Design the piece that bolts a servo motor to its machine and carries the front bearing. Datum: mounting face, z to the rear.
- Machine: pilot 110 j6, 3 mm high; four M8 bolts in 9 mm holes on a 130 mm circle at 45°. A coupling hub may turn close to the face.
- Shaft seal 52 mm across, z 1 to 8.
- Bearing 30 x 55 x 13, width tolerance -0.12 mm, front face at z 11. A flat ring behind clamps it with four M4 screws on a 66 mm circle, so the bearing must always stand slightly proud.
- Motor tube: 113 mm square with an open channel 21 mm wide along each corner, where the M8 bolts go in from behind; face at z 12.5, bore 104 H7 and 13 mm deep, sealed by an O-ring of 100 x 2. M5 threads at (±51.5, ±30.5) and (±30.5, ±51.5) take socket screws with heads 8.5 mm across and 5 mm high, which must lie below the mounting face.

Loads: 870 N radial at the bearing, 500 N thrust, 25.6 N m. Splash-proof. 3,000 yearly.

Thin webs, many pockets and a few precise seats suit an investment casting in A356, turned and milled where it mates. At 3,000 a year a wax die is easier to pay for than a pressure die.

The back is cored out between a 62 mm hub and the spigot, leaving a 4 mm web and eight 2.5 mm ribs. The hub keeps 3.5 mm round the bearing. A land of 48 mm bore, 3 mm thick, separates seal and bearing, and both seat on it.

The hub ends at z 23.8, so a full-width bearing stands 0.2 mm proud and the narrowest still 0.08 mm before machining tolerances.

The spigot is 103.96 mm across. Its O-ring groove leaves 1.6 mm for the 2 mm cord, a 20 % squeeze. Open pockets 7.5 mm deep sink the M5 heads 2.5 mm below the mounting face and leave 5 mm under them. Inside the pilot the front is dished to z 1, clear of a coupling hub.

CAD program (CadQuery, mm):

```python
"""Front flange."""

import math
import cadquery as cq

FRAME = 113
HALF = FRAME / 2
FLANGE_T, FLANGE_CORNER, FLANGE_EDGE = 12.5, 5, 1.5
PILOT_D, PILOT_H, BOLT_CIRCLE, BOLT_HOLE = 110, 3, 130, 9  # IEC 60072 F130
BOLT_CHAMFER = 0.8
DISH_D, DISH_AT = 94, 1  # the pilot's middle lies behind the mounting face, clear of a hub
TIE_OUT, TIE_SIDE = 51.5, 30.5  # a tie screw: out from the axis, and along the side
NOTCH_R, NOTCH_DEPTH, NOTCH_SLANT = 4.75, 7.5, 45
WEB_T, RIB_T, RIBS, HUB_D, POCKET_R = 4, 2.5, 8, 62, 2.6  # cored back of the flange
STOCK, DRAFT, CORE_DRAFT, CAST_R = 0.5, 1.5, 2.5, 1.5  # machining stock, draft and fillets of the castings
LEAD_IN = 0.5
TAP_DRILL = {3: 2.5, 4: 3.3, 5: 4.2}
CLEARANCE = {3: 3.4, 4: 4.5, 5: 5.5}
DRILL_PAST = 2.5  # full drill diameter beyond each thread
REGISTER_D = 104
SPIGOT_D = REGISTER_D - 0.04
SPIGOT_BORE = 96
GLAND_D, GLAND_W, GLAND_AT = 100.8, 2.7, 3.6
FRONT_BEARING, FRONT_BEARING_AT = (30, 55, 13), 11  # 6006
FRONT_BEARING_END = FRONT_BEARING_AT + FRONT_BEARING[2]
FLANGE_BACK = FRONT_BEARING_END - 0.2  # the narrowest bearing stands proud, and the retainer dishes over it onto the hub
SEAL_D, SEAL_W, SEAL_AT = 52, 7, DISH_AT  # DIN 3760 A 30 x 52 x 7
LAND_BORE = 48  # the land between seal and bearing, on which both seat
RETAINER_CIRCLE = 66
RETAINER_THREAD = 7.5
BOSS_D = 9


def polar(r, angle):
    return r * math.cos(math.radians(angle)), r * math.sin(math.radians(angle))


def slope(length, angle):
    return length * math.tan(math.radians(angle))


FRONT_TIES = [(i * x, j * y) for x, y in ((TIE_OUT, TIE_SIDE), (TIE_SIDE, TIE_OUT)) for i in (-1, 1) for j in (-1, 1)]
BOLTS = [polar(BOLT_CIRCLE / 2, a) for a in range(45, 360, 90)]
RETAINER_SCREWS = [polar(RETAINER_CIRCLE / 2, a) for a in range(0, 360, 90)]


def revolved(corners):
    """A half section (radius, z) revolved about Z."""
    return cq.Workplane("XZ").polyline(corners).close().revolve(360, (0, 0, 0), (0, 1, 0))


def tapped_hole(size, depth):
    """A blind thread down from z = 0, with its tap drill's end and point."""
    r, floor = TAP_DRILL[size] / 2, -depth - DRILL_PAST
    return revolved([(0, 0), (size / 2, 0), (size / 2, -depth), (r, -depth), (r, floor), (0, floor - slope(r, 20))])


def spigot_cut(shoulder, tip):
    """What the lathe takes off round a spigot: shoulder face, register, O-ring groove and lead-in."""
    r = SPIGOT_D / 2
    near, far = (shoulder + GLAND_AT + k * GLAND_W / 2 for k in (-1, 1))
    return revolved([(FRAME, shoulder), (r, shoulder), (r, near), (GLAND_D / 2, near), (GLAND_D / 2, far), (r, far),
                     (r, tip - LEAD_IN), (r - LEAD_IN, tip), (SPIGOT_BORE / 2 - 2, tip), (SPIGOT_BORE / 2 - 2, tip + 1), (FRAME, tip + 1)])


def notch_pair():
    """The open pockets round two tie screws' heads: one wall square to the flange's side, one slanted."""
    reach = HALF + 2
    back = TIE_OUT - NOTCH_R / math.tan(math.radians(NOTCH_SLANT / 2))
    wall = TIE_SIDE + NOTCH_R
    corners = [(reach, wall), (back, wall), (reach, wall - slope(reach - back, NOTCH_SLANT)), (reach, wall)]
    sketch = cq.Sketch().polygon(corners).vertices("<X").fillet(NOTCH_R).reset()
    notch = cq.Workplane("XY").placeSketch(sketch).extrude(NOTCH_DEPTH)
    return notch.union(notch.mirror("XZ"))


def flange_body():
    """The casting's outside, with stock on all that is turned or milled."""
    front, parting, back = -PILOT_H - STOCK, FLANGE_T + STOCK, FLANGE_BACK + STOCK
    square = cq.Sketch().rect(FRAME, FRAME).vertices().fillet(FLANGE_CORNER).reset()
    plate = (
        cq.Workplane("XY", origin=(0, 0, parting))
        .placeSketch(square)
        .extrude(-parting - STOCK, taper=DRAFT)
        .faces("<Z").edges().fillet(FLANGE_EDGE)
    )
    pilot = cq.Workplane("XY", origin=(0, 0, front)).circle(PILOT_D / 2 + STOCK).extrude(FLANGE_EDGE - front)
    spigot = cq.Workplane("XY", origin=(0, 0, FLANGE_T)).circle(REGISTER_D / 2 + STOCK).extrude(back - FLANGE_T)
    dish = (
        revolved([(0, front), (DISH_D / 2 + slope(DISH_AT - front, 15), front), (DISH_D / 2, DISH_AT), (0, DISH_AT)])
        .faces(">Z").edges().fillet(CAST_R)
    )
    return plate.union(pilot).union(spigot).cut(dish)


def flange_cores():
    """What the die cores out from the back: the pockets between hub, ribs and spigot."""
    back = FLANGE_BACK + STOCK
    pockets = (
        cq.Sketch()
        .circle(SPIGOT_BORE / 2)
        .circle(HUB_D / 2, mode="s")
        .parray(REGISTER_D / 4, 0, 360, RIBS)
        .rect(REGISTER_D / 2, RIB_T, mode="s")
        .reset()
        .parray(RETAINER_CIRCLE / 2, 0, 360, 4)
        .circle(BOSS_D / 2, mode="s")
        .reset()
        .vertices()
        .fillet(POCKET_R)
        .reset()
    )
    return (
        cq.Workplane("XY", origin=(0, 0, back))
        .placeSketch(pockets)
        .extrude(DISH_AT + WEB_T - back, taper=CORE_DRAFT)
        .faces("<Z").edges().fillet(CAST_R)
    )


pilot, seat, seal, land = PILOT_D / 2, FRONT_BEARING[1] / 2, SEAL_D / 2, LAND_BORE / 2
flange = flange_body().cut(flange_cores())

# Mounting face, pilot, seal seat, land and bearing seat
flange = flange.cut(revolved([
    (FRAME, 0), (pilot, 0), (pilot, LEAD_IN - PILOT_H), (pilot - LEAD_IN, -PILOT_H), (seal + LEAD_IN, -PILOT_H),
    (seal + LEAD_IN, SEAL_AT), (seal, SEAL_AT + 2 * LEAD_IN), (seal, SEAL_AT + SEAL_W), (land, SEAL_AT + SEAL_W),
    (land, FRONT_BEARING_AT), (seat, FRONT_BEARING_AT), (seat, FLANGE_BACK - LEAD_IN),
    (seat + LEAD_IN, FLANGE_BACK), (HALF, FLANGE_BACK), (HALF, FLANGE_BACK + 1), (0, FLANGE_BACK + 1),
    (0, -PILOT_H - 1), (FRAME, -PILOT_H - 1),
]))
flange = flange.cut(spigot_cut(FLANGE_T, FLANGE_BACK))

notches = notch_pair()
for angle in range(0, 360, 90):
    flange = flange.cut(notches.rotate((0, 0, 0), (0, 0, 1), angle))

shoulder = cq.Workplane("XY", origin=(0, 0, FLANGE_T))
flange = flange.copyWorkplane(shoulder).pushPoints(BOLTS).cskHole(BOLT_HOLE, BOLT_HOLE + 2 * BOLT_CHAMFER, 90)
flange = flange.copyWorkplane(shoulder).pushPoints(FRONT_TIES).hole(CLEARANCE[5])

retainer_hole = tapped_hole(4, RETAINER_THREAD)
for x, y in RETAINER_SCREWS:
    flange = flange.cut(retainer_hole.translate((x, y, FLANGE_BACK)))

result = flange
```
